Please design the outer cap for the track wheels of a toy robot. It covers the open hub, keeps the wheel from creeping off its axle, and must let the wheel's spokes show through.

The datum is the wheel's outer face. A cross axle, 4.75 mm across with 1.86 mm arms, stands 8 mm out of it. The wheel's drum ends at that face in a ring of 29.7 mm outside and 26.9 mm inside diameter. The track runs round the cap: its links pass at a radius of 19.8 mm, and their edge is 11 mm out from the datum.

The cap turns with the axle at about 150 rpm and carries no drive. Children push it on and pull it off. Four per toy, 200,000 a year.

The spokes must show, so the cap is clear polycarbonate, which also stands being pushed on and off a tight axle better than a brittle clear plastic such as polystyrene.

A shallow dome of 32 mm diameter covers the drum and stays 3.8 mm inside the passing links. Its wall is about 1.2 mm, and it rises 3.6 mm toward the middle. The rim is flat underneath and meets the outer edge of the drum's ring.

The grip comes from a hub 7.2 mm across and 7.6 mm long. It uses nearly all of the 8 mm of axle. The cross hole is tightest halfway along, with arm slots of 1.8 mm on the axle's 1.86 mm, and opens toward both ends.

That suits the mould: it parts at the rim, and a pin from each side forms half of the hole. No slide is needed.

The part in build123d (millimetres):

```python
"""Wheel dish."""

import math
from functools import cache, partial
from build123d import *

U = 8
THICK = 7.8
TUBE = 7.6
CROSS_D, CROSS_ARM = 4.82, 1.8
DRAFT = 0.6
SLOPE = math.tan(math.radians(DRAFT))
DISH_R, DISH_RISE = 16, 3
Z = Vector(0, 0, 1)


def tapered(sketch, height, angle=DRAFT):
    """The sketch raised from z = 0, with draft on all its walls."""
    with BuildPart() as p:
        for face in sketch.faces():
            with BuildPart() as island:
                extrude(face, height, dir=Z)
                draft([f for f in island.faces() if abs(f.normal_at().Z) < 0.5], Plane.XY, angle)
    return p.part


def both_ways(half):
    with BuildPart() as p:
        add(half)
        mirror(about=Plane.XY)
    return p.part


def slab(sketch, thick=THICK, angle=DRAFT):
    """The sketch raised both ways from the parting in its middle."""
    return both_ways(tapered(sketch, thick / 2, angle))


def disc(d, *points):
    with BuildSketch() as s:
        with Locations(*points or [(0, 0)]):
            Circle(d / 2)
    return s.sketch


def outline(*corners):
    """A polygon; a third number rounds that corner."""
    area = sum(a[0] * b[1] - a[1] * b[0] for a, b in zip(corners, corners[1:] + corners[:1]))
    with BuildSketch() as s:
        Polygon(*[c[:2] for c in corners[:: 1 if area > 0 else -1]], align=None)
        for c in corners:
            if len(c) > 2:
                fillet(s.vertices().sort_by_distance((c[0], c[1], 0))[0], c[2])
    return s.sketch


def turned(*profile):
    """A profile of (radius, z) revolved about z."""
    with BuildPart() as p:
        revolve(Plane.XZ * outline(*profile), Axis.Z)
    return p.part


@cache
def round_core(d, reach):
    """A round hole, d across at z = 0 and opening upward."""
    return turned((0, 0), (d / 2, 0), (d / 2 + SLOPE * reach, reach), (0, reach))


@cache
def cross_core(reach=U / 2, arm=CROSS_ARM):
    """A cross hole, tightest at z = 0 and opening upward."""
    foot, mouth = arm / 2, arm / 2 + SLOPE * reach
    with BuildPart() as p:
        for plane in (Plane.XZ, Plane.YZ):
            extrude(plane * outline((-foot, 0), (foot, 0), (mouth, reach), (-mouth, reach)), CROSS_D, both=True)
        add(round_core(CROSS_D, reach), mode=Mode.INTERSECT)
    return p.part


@cache
def cross_hole(reach=U / 2):
    return both_ways(cross_core(reach))


def put_on(shape, *places, mode=Mode.ADD):
    with Locations(*places or [(0, 0, 0)]):
        add(shape, mode=mode)


cut = partial(put_on, mode=Mode.SUBTRACT)

with BuildPart() as p:
    with BuildSketch(Plane.XZ):
        with BuildLine():
            ThreePointArc((3, DISH_RISE + 0.6), (10, DISH_RISE - 0.2), (DISH_R, 1.1))
            Polyline((DISH_R, 1.1), (DISH_R, 0), (DISH_R - 1.4, 0), (DISH_R - 1.4, 0.4))
            ThreePointArc((DISH_R - 1.4, 0.4), (10, DISH_RISE - 1.4), (3, DISH_RISE - 0.6))
            Line((3, DISH_RISE - 0.6), (3, DISH_RISE + 0.6))
        make_face()
    revolve(axis=Axis.Z)
    put_on(slab(disc(7.2), TUBE), (0, 0, TUBE / 2))
    cut(cross_hole(), (0, 0, TUBE / 2))

result = p.part
```
